This body slides along two 20 mm rods and carries a hanging telescopic arm. Datum: front face y = 0, rods' plane z = 0, x = 0 midway between the rods.

- Rods at x ±80, with ball bushes 20 x 32 x 42 mm, rated 882 N.
- Arm: two rail blocks, 34 mm wide, on a seat at y 25, x -20, z ±45; M4 on 26 x 26.
- Kick rod's block, 28 x 18 x 54, from the front at x -20, z 0; M4 on 16 x 40.
- Lift cylinder, 39 mm, upright at x 39, y 32; its M24 nose points down from z -40.
- Belt clamp at x 39, y 64, z -34; six M4, 26 apart across, in three rows 20 apart.
- Absorbers: M20 facing rearward at x 80, z 41; M14 facing down at x -53, y 33; one facing up, in a holder that rests on top at z 66.5 and is screwed to the front at x -52, z 44 and 56, M5. The frame's own absorber lands on the front face at x 17, z 0.
- Brackets of the cable chain and of the lock that holds up the raised arm, one on the other: M6 at x -82, y 85 and 103, z 47.
- Air tubes, 6 mm: the lift cylinder's lower port opens to the front at x 39, z -29; the tube to its upper port passes upright at x 10.5, y 19; clips underneath, M4 at x -66, y 96 and x -57.5, y 7.5.

The frame is 212 mm wide inside. Kicks load it with 95 N m about x. 400 a year.

So many faces at different depths would waste most of a milled block, and 400 a year justifies a pattern. I cast it in A356, parted in the rods' plane, with 1.2 degrees of draft and 2 mm of stock where it is machined, but 1.5 mm under the absorber's holder.

Length follows from the kick. At 114 mm, the bushes' middles are 72 mm apart, so 95 N m puts 95 / 0.072 / 2 = 660 N on each, below 882 N. Each rod's 32 mm bore runs straight through in one cut, which keeps its two bushes in line.

The arm's seat and the kick rod's recess share one wall, 8 mm thick, so the pull goes almost straight into the rail blocks. The lift cylinder stands in a 41 mm well on a 12 mm web, and its nose nut tightens from below.

A block joins the left wing to the body and holds the thread of the downward absorber. Overall width is 200 mm, which leaves 6 mm a side.

The part in CadQuery (millimetres):

```python
"""Carriage."""

import math
import cadquery as cq

DRAFT = 1.2
STOCK = 2  # on the machined faces of castings
LEAD = 0.5  # lead-in of seats and spigots
PITCH = {3: 0.5, 4: 0.7, 5: 0.8, 6: 1, 8: 1.25, 10: 1.5, 12: 1.75, 16: 2}
CLEAR = {3: 3.4, 4: 4.5, 5: 5.5, 6: 6.6, 8: 9, 10: 11}
SINK = {4: (8, 4.4), 5: (10, 5.4), 6: (11, 6.4), 8: (14, 8.4)}  # counterbores: across, deep
ROD_X = 80
CARRIAGE_L = 114
CARRIAGE_Z = (-72, 68)
WING_X, WING_H = (60, 100), 23
BUSH = (20, 32, 42)  # LM20UU
KEEPER_AT = 14.1
ARM_X, RECESS_W, RECESS_D, SEAT_Y, BLOCK_Z = -20, 36, 17, 25, 45
LIFT_AT = (39, 32)
LIFT_FLOOR = -40
LIFT_PORT_Z = -29
LIFT_WELL, LIFT_WEB = 41, 12  # the cylinder's nose is held by a nut from below
TUBE_HOLE = (10.5, 19)
LUG_Y, LUG_Z = (77, 99), 41
PAD_Z, PAD_SCREWS = 47, ((-82, 85), (-82, 103))
BELT_PAD_Y, CARRIAGE_CLAMP_Z = 64, -34
ROD_BLOCK_SCREWS = (16, 40)
HOLDER_SCREWS, HOLDER_Z = ((-52, 44), (-52, 56)), CARRIAGE_Z[1] - 1.5  # the holder rests on a milled seat
SHOCK_D = 20
WING_ROOT = (-66, -40, 48)  # the block that joins the left wing to the body: from x, to x, to y
UP_SHOCK_AT = (-53, 33)
UP_SHOCK_D = 14
WING_CLIP = (-66, 96)
FRONT_CLIP = (-57.5, 7.5)
BLOCK_W = 34
BLOCK_HOLES = 26
CLAMP_HOLES = (26, 20)
Y, Z = cq.Vector(0, 1, 0), cq.Vector(0, 0, 1)
SIDES = (-1, 1)


def grid(across, along):
    return [(a * across / 2, b * along / 2) for a in SIDES for b in SIDES]


def oblong(u0, u1, v0, v1, r=0):
    return [(u0, v0, r), (u1, v0, r), (u1, v1, r), (u0, v1, r)]


def outline(corners):
    """A closed wire through corners (u, v) or, where square, (u, v, radius)."""
    points, ends = [cq.Vector(c[0], c[1], 0) for c in corners], []
    for k, corner in enumerate(corners):
        p, r = points[k], corner[2] if len(corner) > 2 else 0
        a, b = (points[k - 1] - p).normalized(), (points[(k + 1) % len(points)] - p).normalized()
        ends.append((r, p + a * r, p + (a + b) * (r * (1 - math.sqrt(0.5))), p + b * r))
    last = ends[-1][3]
    path = cq.Workplane("XY").moveTo(last.x, last.y)
    for r, start, middle, end in ends:
        path = path.lineTo(start.x, start.y)
        if r:
            path = path.threePointArc((middle.x, middle.y), (end.x, end.y))
    return path.wire().val()


def block(x, y, z):
    return cq.Workplane("XY", origin=(x[0], y[0], z[0])).box(x[1] - x[0], y[1] - y[0], z[1] - z[0], centered=False)


def drafted(corners, low, high):
    """A cast body that tapers up and down from its parting at z = 0."""
    wire = outline(corners)
    halves = []
    if high > 0:
        halves.append(cq.Workplane("XY").add(wire).toPending().extrude(high, taper=DRAFT))
    if low < 0:
        foot = wire.offset2D(low * math.tan(math.radians(DRAFT)), "intersection")[0]
        foot = foot.moved(cq.Location(cq.Vector(0, 0, low)))
        halves.append(cq.Workplane(obj=cq.Solid.makeLoft([wire, foot])))
    return halves[0].union(halves[1]) if len(halves) > 1 else halves[0]


def holes(points, way, *steps, lead=0, point=False):
    """Stepped holes of (diameter, depth); lead: a chamfer or countersink at the mouth; point: the drill's 140 degree cone at the end."""
    profile, depth = [(0, 0), *([(steps[0][0] + 2 * lead, 0)] if lead else [])], lead
    for d, bottom in steps:
        profile, depth = [*profile, (d, depth), (d, bottom)], bottom
    profile.append((0, depth + point * steps[-1][0] / 2 * math.tan(math.radians(20))))
    cutter = cq.Workplane("XZ").polyline([(d / 2, z) for d, z in profile]).close().revolve(360, (0, 0), (0, 1)).val()
    return cq.Compound.makeCompound([cutter.moved(cq.Location(cq.Plane(p, (1, 0, 0), way))) for p in points])


def tap_drill(d, pitch=None):
    return round(math.ceil((d - (pitch or PITCH[d])) * 10 - 1e-6) / 10, 1)


def tapped(points, way, d, depth):
    """Blind threads, drilled two and a half pitches deeper."""
    return holes(points, way, (d, depth), (tap_drill(d), depth + 2.5 * PITCH[d]), point=True)


def sunk(points, way, d, depth):
    """Counterbored holes for socket cap screws."""
    return holes(points, way, SINK[d], (CLEAR[d], depth))


BLOCK_SCREWS = [(ARM_X + x, s * BLOCK_Z + z) for s in SIDES for x, z in grid(BLOCK_HOLES, BLOCK_HOLES)]
SEAT_X = tuple(ARM_X + s * (BLOCK_W / 2 + 2) for s in SIDES)
BUSH_KEEPERS = [(s * (ROD_X + k * KEEPER_AT), k * KEEPER_AT) for s in SIDES for k in SIDES]
CLAMP_SCREWS = [(s * CLAMP_HOLES[0] / 2, k * CLAMP_HOLES[1]) for s in SIDES for k in (-1, 0, 1)]


def carriage_casting():
    """Parted in the plane of the rods."""
    front, (low, high) = -STOCK - 1.5, CARRIAGE_Z
    body = drafted([(-63, front), (67, front), (67, 58, 4), (16, 58, 3), (16, 50, 3), (0, 50, 3), (0, SEAT_Y + STOCK + 1.5), (-43, SEAT_Y + STOCK + 1.5), (-43, 15, 6), (-63, 15)], low, high)
    body = body.union(drafted([(-63, 10), (WING_ROOT[1], 10), (WING_ROOT[1], WING_ROOT[2], 4), (WING_ROOT[0], WING_ROOT[2], 4), (WING_ROOT[0], 15)], low, WING_H - 1))
    for side in SIDES:
        body = body.union(drafted(oblong(*sorted(side * x for x in WING_X), front, CARRIAGE_L + STOCK + 0.5), -WING_H, WING_H))
    body = body.union(drafted(oblong(ROD_X - 17, ROD_X + 17, LUG_Y[0] - 3, LUG_Y[1] + 3, 3), 0, LUG_Z + 17))
    # the rim of the lug
    body = body.edges(cq.selectors.BoxSelector((WING_X[0], LUG_Y[0] - 5, LUG_Z), (WING_X[1], CARRIAGE_L, LUG_Z + 18), boundingbox=True)).fillet(1.5)
    body = body.union(drafted(oblong(-WING_X[1] + 2, -WING_X[0] - 2, PAD_SCREWS[0][1] - 10, PAD_SCREWS[1][1] + 10, 3), 0, PAD_Z + STOCK))
    body = body.union(drafted(oblong(LIFT_AT[0] - 20, WING_X[0] + 3, 52, BELT_PAD_Y + STOCK + 1.5), low + 2, 0))
    # the hollow corners where the lug and the pad stand on the wings
    return body.edges(cq.selectors.BoxSelector((-WING_X[1] + 1, LUG_Y[0] - 5, WING_H - 0.5), (WING_X[1] - 1, CARRIAGE_L + 1, WING_H + 0.5), boundingbox=True)).fillet(2)


tall = (2 * CARRIAGE_Z[0], 2 * CARRIAGE_Z[1])
carriage = (
    carriage_casting()
    .intersect(block((-2 * WING_X[1], 2 * WING_X[1]), (0, CARRIAGE_L), tall))
    .cut(block((ARM_X - RECESS_W / 2, ARM_X + RECESS_W / 2), (0, RECESS_D), tall))
    .cut(block(SEAT_X, (SEAT_Y, 40), tall))
    .cut(block((16, WING_X[0] - 0.5), (BELT_PAD_Y, 72), (tall[0], 1)))
    .cut(block((-WING_X[1], -WING_X[0]), (70, CARRIAGE_L), (PAD_Z, tall[1])))
    .cut(block((-WING_X[1], ARM_X), (0, SEAT_Y + 4), (HOLDER_Z, tall[1])))
    .cut(holes([(side * ROD_X, 0, 0) for side in SIDES], Y, (BUSH[1], CARRIAGE_L), lead=LEAD))
    .cut(holes([(ROD_X, CARRIAGE_L, LUG_Z)], -Y, (29, CARRIAGE_L - LUG_Y[1]), (SHOCK_D + 0.5, CARRIAGE_L - LUG_Y[0])))
    .cut(holes([(ROD_X, LUG_Y[0] - 5, LUG_Z)], Y, (26, 5)))
    .cut(holes([(*LIFT_AT, CARRIAGE_Z[1])], -Z, (LIFT_WELL, CARRIAGE_Z[1] - LIFT_FLOOR), (24.5, CARRIAGE_Z[1] - LIFT_FLOOR + LIFT_WEB), lead=1.5))  # for M24 x 1.5, the cylinder's nose
    .cut(holes([(*LIFT_AT, CARRIAGE_Z[0])], Z, (LIFT_WELL, LIFT_FLOOR - LIFT_WEB - CARRIAGE_Z[0])))
    .cut(holes([(*TUBE_HOLE, CARRIAGE_Z[1])], -Z, (18, CARRIAGE_Z[1] - CARRIAGE_Z[0])))
    .cut(holes([(LIFT_AT[0], 0, LIFT_PORT_Z)], Y, (18, 20)))
    .cut(sunk([(x, RECESS_D, z) for x, z in BLOCK_SCREWS], Y, 4, SEAT_Y - RECESS_D))
    .cut(holes([(ARM_X + x, RECESS_D, z) for x, z in grid(*ROD_BLOCK_SCREWS)], Y, (4, SEAT_Y - RECESS_D)))
    .cut(holes([(x, 0, z) for x, z in HOLDER_SCREWS], Y, (5, 16)))
    .cut(tapped([(x, 0, z) for x, z in BUSH_KEEPERS], Y, 5, 10))
    .cut(tapped([(x, CARRIAGE_L, z) for x, z in BUSH_KEEPERS], -Y, 5, 10))
    .cut(tapped([(LIFT_AT[0] + x, BELT_PAD_Y, CARRIAGE_CLAMP_Z + z) for x, z in CLAMP_SCREWS], -Y, 4, 9.5))
    .cut(tapped([(*p, PAD_Z) for p in PAD_SCREWS], -Z, 6, 14))
    .cut(holes([(*UP_SHOCK_AT, CARRIAGE_Z[0])], Z, (UP_SHOCK_D, 38), (tap_drill(UP_SHOCK_D, 1.5), 48), point=True))
    .cut(tapped([(*WING_CLIP, -WING_H), (*FRONT_CLIP, CARRIAGE_Z[0])], Z, 4, 7))
)

result = carriage
```
